Arms, cell holder, flight board and camera of a small quadcopter all locate on this plate. From the holder's centre at the plate's underside (mm, y rearward), 12 wide posts carry it at y = −29.2 and 20.8, each with an M2 screw and 2 mm pegs at x = ±4.2; there lie two 2 thick arms, one straight, 4.2 wide and 6 round its screw, the other a V swept 44°, its edge straight 2.9 ahead of its screw and R25 2.6 behind it; at z = 4 sits the holder, 76.5 × 20.6, its 7.6 slot ending 3.3 from each end, with 2.2 screws at (±7.5, ±36.2) and 6 wide solder tabs hanging at y = ±40. The board's M2 holes form a 25.5 square, corner forward, at y = −3.3; the 14 wide camera tilts 0 to 45° on M2 side screws at y = −51.6, z = 10.8, and may be knocked with 20 N; 1,000 a year, up to 60 °C.

So many seats in one piece suit a filament print, and PETG keeps its shape at 60 °C. It prints flat with the camera cheeks upright, so the layers run along the spine.

The floor is 2 mm thick and opened by windows to save mass, with a diamond-shaped rim for the board. Saddles rise another 2 mm, level with the arms' tops, so the holder bears on both. The channels between them follow each arm with 0.15 mm a side. Two tongues, 7.3 mm wide, enter the ends of the holder's slot and centre it.

The solder tabs hang in an 8.6 mm wide window in front and a notch at the tail.

The cheeks are 2 mm thick, 15 mm high and 14.2 mm apart. A sideways knock pulls across their layers, so a buttress ties each one to the front saddle and a cross bar. The 20 N case still needs a test.

CAD program (CadQuery, mm):

```python
"""Middle plate."""

from math import cos, radians, sin, sqrt, tan
import cadquery as cq

board_pitch = 25.5  # whoop board, four M2 on a square, turned 45 degrees; up to 33 square with corners R2
camera_w = 14  # nano camera, one M2 in each side
m2_printed = 2.3
play = 0.15  # a side, round an arm in its channel and a tongue in its slot
wide_play = 0.3  # a side, round pegs and screws that stand far apart
lead_in = 0.3
arm_t, arm_w = 2, 4.2
front_span, front_y = 120.5, -29.2
rear_span, rear_motor_y, sweep_angle = 101, 59.5, 44
pad_l = 14
rear_y, root_w, crotch_r = 20.8, 5.8, 25
bulge_d, bulge_r = 6, 3  # makes up for the front arm's screw hole
peg_d = 2
peg_x = 4.2
plate_t, spine_w, tail_l = 2, 20, 1
seat_y, seat_side, seat_r, seat_rib = -3.3, 31.5, 2, 3.3
side_lug_d, end_lug_d, window_r = 7.6, 7, 1.2
rail_gap = 10
ridge_gap = 5.2  # room for the board's screw head
front_ridge_y, rear_ridge_y, saddle_end_y = -23.6, 15.6, 26.4
tail_pocket_w, tail_pocket_l = 8, 6
tongue_l, tongue_h = 1.8, 1  # one in each end of the holder's slot
cheek_t, cheek_h, nose_y, brow_r, chin = 2, 15, -58.6, 10, 1
cage_gap = camera_w + 0.2
cage_taper_l, cheek_gap = 5, 0.3
pivot_y, pivot_z = -51.6, 10.8  # the camera swings clear from level to 45 degrees up
lead_window_w, lead_window_l, cage_bar_w, cage_r = 8.6, 2.6, 1.8, 1.6
lead_window_back = 1
nose_bar_y, nose_bar_w, nose_bar_r = -55, 3, 1
holder_l = 76.5
end_t = 3.3
slot_w = 7.6
pilot_x = 7.5
pilot_y = 36.2
tapping_d = 2.2
board_reach = board_pitch / sqrt(2)
board_ends = [(0, seat_y + way * board_reach) for way in (-1, 1)]
board_sides = [(way * board_reach, seat_y) for way in (-1, 1)]
arm_screws = [(0, front_y), (0, rear_y)]
pegs = [(way * peg_x, y) for _, y in arm_screws for way in (-1, 1)]
holder_screws = [(i * pilot_x, j * pilot_y) for i in (-1, 1) for j in (-1, 1)]
cage_bar_y = -holder_l / 2 - lead_window_l - cage_bar_w


def block(width, length, height):
    return cq.Workplane("XY").box(width, length, height, centered=(True, True, False))


def rounded_block(width, length, height, r):
    return block(width, length, height).edges("|Z").fillet(r)


def pins(points, d, height):
    return cq.Workplane("XY").pushPoints(points).circle(d / 2).extrude(height)


def front_channel(height):
    """The front arm's shank, with play all round."""
    return (
        block(front_span - 2 * pad_l + 2, arm_w + 2 * play, height)
        .union(pins([(0, 0)], bulge_d + 2 * play, height))
        .edges("|Z")
        .filter(lambda e: abs(e.Center().x) < bulge_d)
        .fillet(bulge_r - play)
        .translate((0, front_y, 0))
    )


def rear_channel(height):
    """The V about its screw, with play: a straight root in front, one arc behind."""
    a = radians(sweep_angle)
    half_w, half_root, r = arm_w / 2 + play, root_w / 2 + play, crotch_r - play
    end_x = rear_span / 2 - (pad_l - 1) * cos(a)
    end_y = rear_motor_y - rear_y - (pad_l - 1) * sin(a)
    inner_x, inner_y = end_x - half_w * sin(a), end_y + half_w * cos(a)
    outer_x, outer_y = end_x + half_w * sin(a), end_y - half_w * cos(a)
    corner_x = outer_x - (outer_y + half_root) / tan(a)
    arc_y = inner_y - inner_x * tan(a) + r / cos(a)  # centre of the crotch's arc
    return (
        cq.Workplane("XY", origin=(0, rear_y, 0))
        .moveTo(-corner_x, -half_root)
        .lineTo(corner_x, -half_root)
        .lineTo(outer_x, outer_y)
        .lineTo(inner_x, inner_y)
        .lineTo(r * sin(a), arc_y - r * cos(a))
        .threePointArc((0, arc_y - r), (-r * sin(a), arc_y - r * cos(a)))
        .lineTo(-inner_x, inner_y)
        .lineTo(-outer_x, outer_y)
        .close()
        .extrude(height)
    )


def plate_outline(height):
    """Spine, board seat and cage floor, with their windows."""
    end, cage_w = holder_l / 2, cage_gap + 2 * cheek_t
    inner_side = seat_side - 2 * seat_rib
    side_windows = (
        block(inner_side, inner_side, height)
        .rotate((0, 0, 0), (0, 0, 1), 45)
        .translate((0, seat_y, 0))
        .cut(block(spine_w, holder_l, height))
        .edges("|Z")
        .filter(lambda e: abs(e.Center().x) < spine_w / 2 + 0.1)
        .fillet(window_r)
        .cut(pins(board_sides, side_lug_d, height))
    )
    middle_window = (
        rounded_block(rail_gap, 2 * board_reach - end_lug_d / 3, height, window_r / 2)
        .translate((0, seat_y, 0))
        .cut(pins(board_ends, end_lug_d, height))
    )
    board_seat = (
        rounded_block(seat_side, seat_side, height, seat_r)
        .rotate((0, 0, 0), (0, 0, 1), 45)
        .translate((0, seat_y, 0))
    )
    right = [(cage_w / 2, nose_y + chin), (cage_w / 2, -end - cage_taper_l), (spine_w / 2, -end), (spine_w / 2, end + tail_l)]
    cage_top, nose_top = cage_bar_y, nose_bar_y - nose_bar_w / 2
    cage_l = cage_bar_y - nose_bar_y - nose_bar_w / 2
    floor = (
        cq.Workplane("XY")
        .polyline(right + [(-x, y) for x, y in reversed(right)])
        .close()
        .extrude(height)
        .union(board_seat)
        .cut(side_windows)
        .cut(middle_window)
        .cut(rounded_block(cage_gap, cage_l, height, cage_r).translate((0, cage_top - cage_l / 2, 0)))
        .cut(rounded_block(cage_gap, nose_bar_w, height, nose_bar_r).translate((0, nose_top - nose_bar_w / 2, 0)))
    )
    lead_window = rounded_block(lead_window_w, lead_window_l + lead_window_back, height, window_r / 2)
    for way in (-1, 1):
        floor = floor.cut(lead_window.translate((0, way * (end + (lead_window_l - lead_window_back) / 2), 0)))
    return floor


def saddles(height):
    """The raised seats of the holder; the arms are keyed in the channels between them, and the front one runs on into the cage's cross bar."""
    length = holder_l / 2 + tail_l - cage_bar_y
    between = rear_ridge_y - front_ridge_y
    return (
        plate_outline(height)
        .intersect(block(spine_w, length, height).translate((0, cage_bar_y + length / 2, 0)))
        .cut(block(2 * spine_w, between, height).translate((0, front_ridge_y + between / 2, 0)))
        .cut(front_channel(height))
        .cut(rear_channel(height))
        .cut(block(ridge_gap, root_w, height).translate((0, rear_ridge_y, 0)))
        .cut(
            rounded_block(tail_pocket_w, tail_pocket_l, height, window_r)
            .translate((0, saddle_end_y + tail_pocket_l / 2, 0))
        )
    )


back = -holder_l / 2 - cheek_gap  # the cheeks' screws pivot the camera and clamp it at its tilt
plate = (
    plate_outline(plate_t)
    .union(saddles(plate_t + arm_t))
    .faces(">Z")
    .edges()
    .chamfer(lead_in)
)

cheek = (
    cq.Workplane("YZ", origin=(cage_gap / 2, 0, 0))
    .polyline([(nose_y + chin, 0), (back, 0), (back, cheek_h), (nose_y, cheek_h), (nose_y, 2 * chin)])
    .close()
    .moveTo(pivot_y, pivot_z)
    .circle(m2_printed / 2)
    .extrude(cheek_t)
    .edges("|X and >Z and <Y")
    .fillet(brow_r)
)
# a buttress roots each cheek in the front saddle and the cross bar
buttress = (
    cq.Workplane("XZ", origin=(0, back, 0))
    .polyline([(lead_window_w / 2, 0), (cage_gap / 2, 0), (cage_gap / 2, cheek_h), (lead_window_w / 2, plate_t + arm_t)])
    .close()
    .extrude(back - cage_bar_y)
)
for part in (cheek, buttress):
    plate = plate.union(part).union(part.mirror("YZ"))

tongue = (
    rounded_block(slot_w - 2 * play, tongue_l, tongue_h, window_r / 2)
    .faces(">Z")
    .edges()
    .chamfer(lead_in)
)
for way in (-1, 1):
    tongue_y = way * (holder_l / 2 - end_t - wide_play - tongue_l / 2)
    plate = plate.union(tongue.translate((0, tongue_y, plate_t + arm_t)))

for points, d in (
    (board_ends + board_sides + arm_screws, m2_printed),
    (pegs, peg_d + 2 * wide_play),
    (holder_screws, tapping_d + 2 * wide_play),
):
    plate = plate.cut(pins(points, d, plate_t + arm_t))

result = plate
```
